Two identical seals are needed for each robot, 120,000 a year. They seal an air port in an upright wall: one towards a duct that is lowered along the wall and screwed down, and one towards a tank that the user slides in and out, square to the wall.

The port is 72 wide and 11 high, with 2 mm corners. Each seal stays on the wall. The gap from wall to duct, or from wall to tank, is about 3.5 mm. The duct's rim is only 2 mm wide, and the tank's face ends 2 mm above the port. The wall itself goes on for about 5 mm above the port and further elsewhere.

The air has passed a filter and is under suction. The seal must not push the tank out noticeably; keep its force below 5 N.

The tank closes square to the wall, so its seal is only squeezed and never rubbed. The duct comes down along the wall, once, and the free foam stands 1.5 mm into its way. Lower the duct 2 mm further from the wall, and push it back against the foam only for the last 2 mm of its way down, so that it doesn't peel the seal off. Soft self-adhesive foam suits both, and I die-cut it as a flat frame.

The opening equals the port, 72 by 11, so the foam doesn't narrow the air's way. The rim is 5 mm wide, which gives an outside of 82 by 21. The rims that it meets are only 2 mm wide in places, and the extra width covers errors in sticking it on and in the tank's position.

The foam is 5 mm thick and is squeezed to 3.5, by 30%. That takes up tolerances and still lets it recover. Soft foam presses with about 4 kPa there. Even if the whole frame touched, the force would be 930 mm² × 0.004 = 3.7 N, which is within the limit.

The model, in CadQuery:

```python
"""Port gasket."""

import cadquery as cq

PORT_W = 72
PORT_H = 11
GASKET_RIM, GASKET_T = 5, 5


def centred(w, h, r):
    """A w by h rectangle about the origin, its corners rounded to r."""
    return cq.Sketch().rect(w, h).vertices().fillet(r).reset()


outer = (
    cq.Workplane("XY")
    .placeSketch(centred(PORT_W + 2 * GASKET_RIM, PORT_H + 2 * GASKET_RIM, 3))
    .extrude(GASKET_T)
)
port = cq.Workplane("XY").placeSketch(centred(PORT_W, PORT_H, 2)).extrude(GASKET_T)

gasket = outer.cut(port)

result = gasket
```
